Needed: one strut for the left foot cage of an exoskeleton. It joins a pivot boss over the instep to a bar that arches over the toes.

Origin on the boss's axis where the strut lands; x forward, y to the wearer's left, z up. The boss is 20 mm in diameter and points along (0.77, -0.24, 0.60). From the origin it runs on 10.1 mm that way and 16.1 mm the other. The pivot's other boss faces that long end 1.9 mm off, and comes within 1.0 mm as the pivot floats. The toe bar is a 12.7 mm tube. The strut meets its axis at (6.1, 15.3, -71.3), where the bar points along (0, 0.97, -0.23).

Boss and bar are 42CrMo4, and the cage is hardened after welding. As the wearer pushes off, the whole weight of 1,110 N passes from the bar to the boss, straight up. Work is indoors, for half a million strides on crutches.

The two axes are 73 mm apart with nothing between them, so a straight tube is the shortest way. It is 42CrMo4, to weld and harden with the cage.

The strut leans: its top stands 16.4 mm beside its foot. So 1,110 N presses it and also bends it with 18 N m. A tube of 15.875 × 1.6 mm has 72 mm² and a modulus of 233 mm³, which gives 15 + 78 = 93 MPa. That is low enough for a weld loaded at every stride, once its toes are dressed smooth.

The boss limits the diameter. The strut meets it at 55°, so its saddle lies towards the long end and reaches 16.6 mm from the origin, 0.5 past the boss's edge, which the weld fills. The bead is ground to stand out no further, and so clears the facing boss by 0.5 mm at the least. A 19 mm tube would hang over by 2.4.

The tube is sawn and notched at both ends. It is wider than the toe bar, so the ears of that notch are cut off 3 mm short of the bar's axis, and don't stand out past it.

The part in build123d (millimetres):

```python
"""Left toe link. The points below are laid out from the ankle's axis, x forward and z up.
The solid has its origin on the boss's axis, as in the brief, but its z runs down the strut to the toe bar, and its x square to that, to the side that the boss points to."""

import math
from collections import namedtuple
from functools import cache
from build123d import *

X = Vector(1, 0, 0)
Y = Vector(0, 1, 0)
LEFT = 1


def sin(degrees):
    return math.sin(math.radians(degrees))


def cos(degrees):
    return math.cos(math.radians(degrees))


def tan(degrees):
    return math.tan(math.radians(degrees))


Tube = namedtuple("Tube", "size points radius start end", defaults=(0, None, None))
ANKLE_HEIGHT = 140
LIGHT = (15.875, 1.6)
SLIM = (12.7, 1.6)
WELD_GAP = 0.1
NOTCH_TRIM = 3
BOSS_D = 20
RING_SLOPE = 38
RING_DROP = 22
TOE_BEND = 24
RING_ALONG, RING_UP = Vector(cos(RING_SLOPE), 0, sin(RING_SLOPE)), Vector(-sin(RING_SLOPE), 0, cos(RING_SLOPE))
INSTEP_PIVOT = RING_ALONG * 82 + Y * 126 - RING_UP * RING_DROP
HEEL_PIVOT = RING_ALONG * -138 + Y * 180 - RING_UP * RING_DROP
ROLL_AXIS = (INSTEP_PIVOT - HEEL_PIVOT).normalized()  # as the subtalar joint lies
SOLE_TREAD, SOLE_T = 2, 2
SOLE_TOP = -ANKLE_HEIGHT + SOLE_TREAD + SOLE_T
TOE_X, TOE_INNER, TOE_OUTER, TOE_LINK_Y = 98, (88, -16), (217, -46), 137  # 116 clear, for a shoe of 108


def notch(point, axis, d):
    return Vector(point), Vector(axis).normalized(), d


def toward(a, b, size, radius, corners, start=None, end=None):
    """A tube from a to b; start and end give the axis and diameter of what it is notched to there."""
    return Tube(size, [Vector(p) for p in (a, *corners, b)], radius, start and notch(a, *start), end and notch(b, *end))


TOE_HOOP = toward((TOE_X, TOE_INNER[0], SOLE_TOP), (TOE_X, TOE_OUTER[0], SOLE_TOP), SLIM, TOE_BEND, [(TOE_X, *TOE_INNER), (TOE_X, *TOE_OUTER)])
TOE_BAR = TOE_HOOP.points[2] - TOE_HOOP.points[1]
TOE_LINK = toward(INSTEP_PIVOT + ROLL_AXIS * 18, TOE_HOOP.points[1] + TOE_BAR * ((TOE_LINK_Y - TOE_INNER[0]) / TOE_BAR.Y), LIGHT, 0, [], (ROLL_AXIS, BOSS_D), (TOE_BAR, SLIM[0]))


def half_section(profile):
    """Half the section of a round piece, from (radius, z) points."""
    return Plane.XZ * Face(Wire.make_polygon(profile))


def tap_drill(hole):
    return round((hole.d - hole.pitch) * 10 + 1e-6) / 10


def drill(holes):
    """Cuts drilled and tapped holes, with the drill's point, into the part that is being built."""
    for hole in holes:
        r = (tap_drill(hole) if hole.pitch else hole.d) / 2
        steps = [(hole.d / 2, 0), (hole.d / 2, hole.thread), (r, hole.thread)] if hole.pitch else [(r, 0)]
        section = half_section([(0, 0), *steps, (r, hole.depth), (0, hole.depth + r / tan(59))])
        add(Plane(hole.at, z_dir=hole.along) * Solid.revolve(section, 360, Axis.Z), mode=Mode.SUBTRACT)


def tube_plane(tube):
    """A tube's own frame: z along its first straight, x toward its first bend or along its first notch."""
    a, b, *rest = tube.points
    z = (b - a).normalized()
    x = rest[0] - b if rest else tube.start[1] if tube.start else X
    return Plane(a, x_dir=x - z * x.dot(z), z_dir=z)


def tube_as_made(tube, side=LEFT):
    """The tube in its own frame, with the ears of its notches trimmed; the right one is the mirror image."""
    plane = tube_plane(tube)

    def own(point):
        p = plane.to_local_coords(point)
        return Vector(p.X, side * p.Y, p.Z)

    points = [own(p) for p in tube.points]
    for end, inward, cut in ((0, 1, tube.start), (-1, -2, tube.end)):
        if cut:
            points[end] += (points[inward] - points[end]).normalized() * NOTCH_TRIM
    cuts = [cut and (own(cut[0]), own(plane.origin + cut[1]), round((cut[2] + WELD_GAP) * 20) / 20) for cut in (tube.start, tube.end)]
    return Tube(tube.size, points, tube.radius, *cuts)


def notched_tube(tube, side=LEFT, holes=()):
    (d, wall), points, radius, *cuts = tube_as_made(tube, side)
    with BuildPart() as part:
        with BuildSketch(Plane(points[0])):
            Circle(d / 2)
            Circle(d / 2 - wall, mode=Mode.SUBTRACT)
        if radius:
            with BuildLine() as path:
                FilletPolyline(*points, radius=radius)
            sweep(path=path.wire())
        else:
            extrude(amount=(points[1] - points[0]).length)
        for point, axis, size in filter(None, cuts):
            with Locations(Plane(point, z_dir=axis)):
                Cylinder(size / 2, 2.4 * d, rotation=(0, 0, 37), mode=Mode.SUBTRACT)
        drill(holes)
    return part.part


@cache
def make_left_toe_link():
    return notched_tube(TOE_LINK)


result = make_left_toe_link()
```
